- Carries the spindle that turns and presses a pipette's knob, with its belt motor. It rides on an upright slide.
- Datum: the slide's rear face and middle; x forward, y to the left.
- Slide, underneath, 7 mm thick: M3 threads at x 3.5, y ±3.5, and 3 mm dowels at x 3.5, y ±9.
- Spindle: x 68, y 0, in two 8 x 16 x 5 mm bearings, one on the other, put in from below.
- Motor, below: x 25.2, y 0, with a 22 mm pilot and M2.5 on a 23 mm square. It must shift 1 mm each way to tension the belt.
- Load cell, on top: M3 threads at x 65.5, y -27 and -33.
- Belt guard: M3 screws at x 3.5, y ±13.5.
- Load: 50 N up at the spindle, held down by a lead screw at x 6, y -30, through the cell.
- A 5 mm lead screw passes at that point; a bracket stands at y 19.
- 12 a year.

Spindle and lead screw pull 62 mm apart, so 50 x 0.062 = 3.1 Nm bends the plate all the way back to the slide. The weakest section is at the motor, where a 24 mm opening leaves 10 mm of a 34 mm width. At 6 mm thick that gives 3100 / (10 x 6² / 6) = 52 MPa, well within 6061-T6. The 30 mm between them sideways adds 1.5 Nm of twist, for which there is room.

Two bearings need 10 mm of depth and a shoulder above them. Instead of a thick plate, a 29 mm boss adds 6 mm below, just there. The bore stops 2 mm short of the top, and that rim takes the upward push. Two M3 threads beside the bore hold washers that keep the bearings in.

A lug reaches out to the load cell only at the front, so the plate's edge stays 10 mm clear of the lead screw.

Boss, bearing seat and motor slots are milled in one set-up, which keeps spindle and motor parallel. The plate is then faced to thickness and anodised.

CAD program (OpenSCAD, mm):

```openscad
/*
Head plate. Carries the dial's motor and spindle, and hangs on the load cell by its lug.

The slide's rear face, from which the brief measures, is at x = 18 here, and the plate's underside at z = 108.
*/

$fn = 96;
eps = 0.01;

M3_CLEAR = 3.4;
M3_PITCH = 0.5;
DOWEL_SLIP = 0.03;
BACK_T = 8;
PIPETTE_X = 86;
CARRIAGE = [40, 20, 10];
NEMA_11_HOLES = 23;
NEMA_11_PILOT = 22;
PLUNGER_AT = [24, -30];
HEAD_Z = 108;
HEAD_T = 6;
HEAD_BOSS = [29, 6];  // diameter, height
HEAD_SLIDE_T = 7;
HEAD_W = 34;
HEAD_SLIDE_X = BACK_T + CARRIAGE[2];
BEARING = [8, 16, 5];  // bore, outside diameter, width
BEARING_PRESS = 0.01;
KEEPER_CIRCLE = 23;
BELT_PITCH = 2;
BELT_TEETH = 76;
PULLEY_TEETH = [16, 48];
PULLEY_D = [for (n = PULLEY_TEETH) n * BELT_PITCH / PI];
BELT_SPARE = BELT_TEETH * BELT_PITCH - PI * (PULLEY_D[0] + PULLEY_D[1]) / 2;
BELT_CENTRES = (BELT_SPARE + sqrt(pow(BELT_SPARE, 2) - 2 * pow(PULLEY_D[1] - PULLEY_D[0], 2))) / 4;
DIAL_MOTOR_X = PIPETTE_X - BELT_CENTRES;
BELT_SET = 2;  // the dial motor slides so far to tension the belt
MOTOR_SLOT = 3;
CELL_X = 63.5;
CELL_HOLES = [for (x = [-20, 20], y = [-3, 3]) [x, y]];

function both(size) = [-size / 2, size / 2];
function grid(a, b) = [for (u = both(a), v = both(b)) [u, v]];
function slide_row(pitch) = [for (y = both(pitch)) [HEAD_SLIDE_X + HEAD_SLIDE_T / 2, y]];

M3_DEPTH = 7;
PIN = 3;
BEARING_WAY = 13;
HEAD_SCREWS = slide_row(7);
HEAD_DOWELS = slide_row(18);
BELT_GUARD_SCREWS = slide_row(27);
KEEPER_SCREWS = [for (x = both(KEEPER_CIRCLE)) [PIPETTE_X + x, 0]];
DIAL_MOTOR_SCREWS = [for (p = grid(NEMA_11_HOLES, NEMA_11_HOLES)) [DIAL_MOTOR_X, 0] + p];
CELL_ON_HEAD = [for (p = CELL_HOLES) if (p[0] > 0) [CELL_X, PLUNGER_AT[1]] + p];
HEAD_TOP = HEAD_Z + HEAD_T;
BEARING_Z = HEAD_Z - HEAD_BOSS[1];

w = HEAD_W / 2;
nose = PIPETTE_X + HEAD_W / 2;
lug = [CELL_X + 14, CELL_X + 27, PLUNGER_AT[1] - 8];

function xy(p) = [p[0], p[1]];
function unit(v) = v / norm(v);

// The arc that rounds corner b, between its neighbours a and c.
function corner(a, b, c, r, steps = 24) =
    let (
        u = unit(a - b),
        v = unit(c - b),
        half = acos(u * v) / 2,
        centre = b + unit(u + v) * r / sin(half),
        from = b + u * r / tan(half) - centre,
        start = atan2(from[1], from[0]),
        sweep = -sign(cross(u, v)) * (180 - 2 * half)
    )
    [for (i = [0 : steps]) centre + r * [cos(start + sweep * i / steps), sin(start + sweep * i / steps)]];

// A polygon; a point's third number is its corner radius.
module outline(points) {
    n = len(points);
    polygon([
        for (i = [0 : n - 1])
            each corner(xy(points[(i + n - 1) % n]), xy(points[i]), xy(points[(i + 1) % n]), points[i][2])
    ]);
}

// Holes through the plate.
module holes(points, d) {
    for (p = points)
        translate([p[0], p[1], HEAD_Z - eps])
            cylinder(d = d, h = HEAD_T + 2 * eps);
}

// Blind M3 threads, drilled three pitches deeper.
module tapped(points, z, depth) {
    for (p = points)
        translate([p[0], p[1], z - eps]) {
            cylinder(d = 3, h = depth + eps);
            cylinder(d = 3 - M3_PITCH, h = depth + 3 * M3_PITCH + eps);
        }
}

module bearing_seat() {
    d = BEARING[1] - BEARING_PRESS;
    lead_in = 0.3;
    translate([PIPETTE_X, 0, BEARING_Z - eps]) {
        cylinder(d = d, h = 2 * BEARING[2] + eps);
        cylinder(r1 = d / 2 + lead_in + eps, r2 = d / 2, h = lead_in + eps);
        cylinder(d = BEARING_WAY, h = HEAD_TOP - BEARING_Z + 2 * eps);
    }
}

module motor_slots() {
    for (p = DIAL_MOTOR_SCREWS)
        translate([p[0], p[1], HEAD_Z - eps])
            linear_extrude(HEAD_T + 2 * eps)
                hull()
                    for (x = both(BELT_SET))
                        translate([x, 0])
                            circle(d = MOTOR_SLOT);
}

difference() {
    union() {
        translate([0, 0, HEAD_Z])
            linear_extrude(HEAD_T)
                outline([
                    [HEAD_SLIDE_X, w, 2],
                    [HEAD_SLIDE_X, -w, 2],
                    [lug[0], -w, 4],
                    [lug[0], lug[2], 2],
                    [lug[1], lug[2], 2],
                    [lug[1], -w - 3, 6],
                    [nose, -6, 10],
                    [nose, w, 14]
                ]);
        translate([PIPETTE_X, 0, BEARING_Z])
            cylinder(d = HEAD_BOSS[0], h = HEAD_BOSS[1] + 1);
    }
    bearing_seat();
    tapped(KEEPER_SCREWS, BEARING_Z, M3_DEPTH);
    holes([[DIAL_MOTOR_X, 0]], NEMA_11_PILOT + BELT_SET);
    motor_slots();
    holes(BELT_GUARD_SCREWS, 3);
    holes(HEAD_DOWELS, PIN + DOWEL_SLIP);
    holes(concat(HEAD_SCREWS, CELL_ON_HEAD), M3_CLEAR);
}
```
